Wanted: a wiper for the end of a guide carriage, to keep workshop dust out and grease in at up to 1 m/s and -10 to 80 °C. Two are fitted to each carriage, 400,000 a year in all, and each may add no more than 0.7 N of drag.

Positions are from the rail's middle and foot.
- Rail: 12 × 8 with 0.5 mm top chamfers. Each side has a groove of about 1.2 mm radius centred at (6.25, 5.5), with a slot 1 mm wide to 4.5 out.
- Back: a flat cap face, 26.6 wide, from 3.1 to 12.7 up.
- A steel stiffener, 0.3 thick, is bonded flush into the back. It is a U, 25 wide, from 3.9 to 11.9 up, with an opening 14.4 wide to 9.2 up.
- M2 screws at (±7.3, 10.2) have 4 mm heads that must seat on the steel.
- A 1.2 mm grease needle enters at (0, 10.5).

Grease and oil point to nitrile rubber, moulded straight onto the stiffener. The seal is 1.1 mm thick and stays 0.1 mm inside the cap's outline.

Drag decides the lip. A plain edge pressed on the rail would be squashed and grip hard. This lip is 0.3 mm wide, leans outward by 40° and ends in a 0.1 mm land. It is only 0.08 mm tight, and a groove behind it gives it room to bend. The rest of the body stands 0.3 mm off the rail. Drag is to be tested.

The lip follows the rail's top, sides and grooves. It could not follow the narrow slot, so a tongue 0.8 mm wide screens that with 0.1 mm of clearance all round.

Recesses of 4.1 mm let the screw heads through to the steel. The screw holes are 2.2 mm, so the seal can be centred on a rail before tightening. A shallow notch from the top edge guides the needle into a 1.4 mm hole.

CAD program (FreeCAD, mm):

```python
"""End seal."""

import math

import FreeCAD as App
import Part
from FreeCAD import Vector

RAIL_W, RAIL_H, RAIL_CHAMFER = 12, 8, 0.5
SLOT_W, SLOT_DEPTH = 1, 1.5  # the slot at the bottom of each groove
SLOT_FLOOR = RAIL_W / 2 - SLOT_DEPTH
BALL_D = 2.381  # 3/32 inch
BALL_X, BALL_Y = 6.25, 5.5  # centres of the loaded rows, in the rail's grooves
TURN_R = 2.25
TURN_X = BALL_X + TURN_R
TOP = 13
SCREW_X, SCREW_Y = 7.3, 10.2
SCREW_HOLE = 2.2
CAP_W = 26.6
CAP_TOP = 12.7
CAP_BOTTOM = 3.1
SHOULDER = 1.5
HEEL = 0.7
BLEND_R = 0.6
OIL_Y = 10.5
OIL_D = 1.4
SEAL_T, SEAL_INSET, SEAL_R = 1.1, 0.1, 0.4
NOTCH_W, NOTCH_DEPTH = 2.6, 0.3
LIP_W, LIP_LAND, LIP_SLANT, LIP_SQUEEZE = 0.3, 0.1, 40, 0.08  # the lip leans outward and bends on the rail
LIP_RELIEF, LIP_ROOM, LIP_FLOOR = 0.3, 0.9, 0.7  # the seal's body clears the rail; a groove lets the lip give way
RECESS_D, TONGUE_T, TONGUE_PLAY = 4.1, 0.3, 0.1  # a tongue screens the rail's slot without touching it
CORE_T, CORE_INSET, CORE_PLAY, CORE_R = 0.3, 0.8, 1.2, 2.5
SCREWS = [(side * SCREW_X, SCREW_Y) for side in (-1, 1)]
RACES = [(side * BALL_X, BALL_Y) for side in (-1, 1)]
TURNS = [(side * TURN_X, BALL_Y) for side in (-1, 1)]


def rail_outline(play):
    """The rail without its grooves, grown by the play."""
    x, bottom, top = RAIL_W / 2 + play, -play, RAIL_H + play
    c = RAIL_CHAMFER + play * (2 - math.sqrt(2))
    points = [
        (-x + c, bottom), (x - c, bottom), (x, bottom + c), (x, top - c),
        (x - c, top), (-x + c, top), (-x, top - c), (-x, bottom + c),
    ]
    return Part.makePolygon([Vector(px, py, 0) for px, py in points + points[:1]])


def slot_outline(start, end, d):
    """A round-ended slot between two centres."""
    r = d / 2
    along = (end - start).normalize() * r
    across = Vector(-along.y, along.x, 0)
    return Part.Wire([
        Part.LineSegment(start - across, end - across).toShape(),
        Part.Arc(end - across, end + along, end + across).toShape(),
        Part.LineSegment(end + across, start + across).toShape(),
        Part.Arc(start + across, start - along, start - across).toShape(),
    ])


def grooves(d):
    """A round-ended notch on each loaded row, open away from the rail."""
    return [slot_outline(Vector(x - TURN_R, y, 0), Vector(x + TURN_R, y, 0), d) for x, y in TURNS]


def make_cap(inset, height):
    x, bottom, top = CAP_W / 2 - inset, CAP_BOTTOM + inset, CAP_TOP - inset
    points = [
        (-x + HEEL, bottom), (x - HEEL, bottom), (x, bottom + HEEL), (x, top - SHOULDER),
        (x - SHOULDER, top), (-x + SHOULDER, top), (-x, top - SHOULDER), (-x, bottom + HEEL),
    ]
    outline = Part.makePolygon([Vector(px, py, 0) for px, py in points + points[:1]])
    cap = Part.Face(outline).extrude(Vector(0, 0, height))
    return cap.makeFillet(BLEND_R, [e for e in cap.Edges if e.BoundBox.ZLength > height / 2])


def make_seal_core():
    x, top, bottom = RAIL_W / 2 + CORE_PLAY, RAIL_H + CORE_PLAY, CAP_BOTTOM + CORE_INSET
    room = Part.makeBox(2 * x, top, CORE_T, Vector(-x, 0, 0))
    room = room.makeFillet(CORE_R, [
        e for e in room.Edges
        if e.BoundBox.ZLength > CORE_T / 2 and e.CenterOfMass.y > top - 0.01
    ])
    core = make_cap(CORE_INSET, CORE_T).cut(room)
    core = core.makeFillet(BLEND_R, [
        e for e in core.Edges
        if abs(abs(e.CenterOfMass.x) - x) < 0.01 and abs(e.CenterOfMass.y - bottom) < 0.01
    ])
    holes = [Part.makeCylinder(SCREW_HOLE / 2, CORE_T, Vector(px, py, 0)) for px, py in SCREWS]
    holes.append(Part.makeCylinder(OIL_D / 2, CORE_T, Vector(0, OIL_Y, 0)))
    return core.cut(holes)


def flared(tip, root):
    """A land with the tip's outline, a slant out to the root's outline, and a straight wall below."""
    land_z = SEAL_T - LIP_LAND
    root_z = land_z - (LIP_RELIEF + LIP_SQUEEZE) / math.tan(math.radians(LIP_SLANT))
    tip = tip.translated(Vector(0, 0, land_z))
    root = root.translated(Vector(0, 0, root_z))
    land = Part.Face(tip).extrude(Vector(0, 0, LIP_LAND))
    slant = Part.makeLoft([root, tip], True, True)
    wall = Part.Face(root).extrude(Vector(0, 0, -root_z))
    return land.multiFuse([slant, wall])


def lip_flank(behind):
    """All that lies on the rail's side of a surface so far behind the lip's wiping face."""
    tip, root = behind - LIP_SQUEEZE, behind + LIP_RELIEF
    room = flared(rail_outline(tip), rail_outline(root))
    lobes = [flared(a, b) for a, b in zip(grooves(BALL_D - 2 * tip), grooves(BALL_D - 2 * root))]
    return room.cut(lobes)


def seal_opening():
    length = 2 * (BALL_X - SLOT_FLOOR - TONGUE_PLAY)
    width = SLOT_W - 2 * TONGUE_PLAY
    tongues = [
        Part.makeBox(length, width, TONGUE_T, Vector(x - length / 2, y - width / 2, SEAL_T - TONGUE_T))
        for x, y in RACES
    ]
    return lip_flank(0).cut(tongues)


def seal_hollows():
    """The groove behind the lip, and the recesses that let the screw heads bear on the core."""
    outline = rail_outline(LIP_ROOM).translated(Vector(0, 0, LIP_FLOOR))
    groove = Part.Face(outline).extrude(Vector(0, 0, SEAL_T - LIP_FLOOR)).cut(lip_flank(LIP_W))
    recesses = [Part.makeCylinder(RECESS_D / 2, SEAL_T - CORE_T, Vector(x, y, CORE_T)) for x, y in SCREWS]
    return groove.multiFuse(recesses)


def needle_notch():
    """Notch that leads a needle to the oil hole."""
    start, end = Vector(0, OIL_Y, 0), Vector(0, 2 * TOP - OIL_Y, 0)
    floor = slot_outline(start, end, NOTCH_W - 2 * NOTCH_DEPTH)  # 45 degree walls
    mouth = slot_outline(start, end, NOTCH_W)
    return Part.makeLoft([
        floor.translated(Vector(0, 0, SEAL_T - NOTCH_DEPTH)),
        mouth.translated(Vector(0, 0, SEAL_T)),
    ], True, True)


seal = make_cap(SEAL_INSET, SEAL_T)
seal = seal.makeFillet(SEAL_R, [e for e in seal.Edges if e.CenterOfMass.z > SEAL_T - 0.01])
seal = seal.cut(seal_opening())
seal = seal.cut(seal_hollows())
seal = seal.cut(needle_notch())
seal = seal.cut(Part.makeCylinder(OIL_D / 2, SEAL_T, Vector(0, OIL_Y, 0)))
seal = seal.cut([Part.makeCylinder(SCREW_HOLE / 2, SEAL_T, Vector(x, y, 0)) for x, y in SCREWS])
seal = seal.cut(make_seal_core())

result = seal.removeSplitter()
Part.show(result)
```
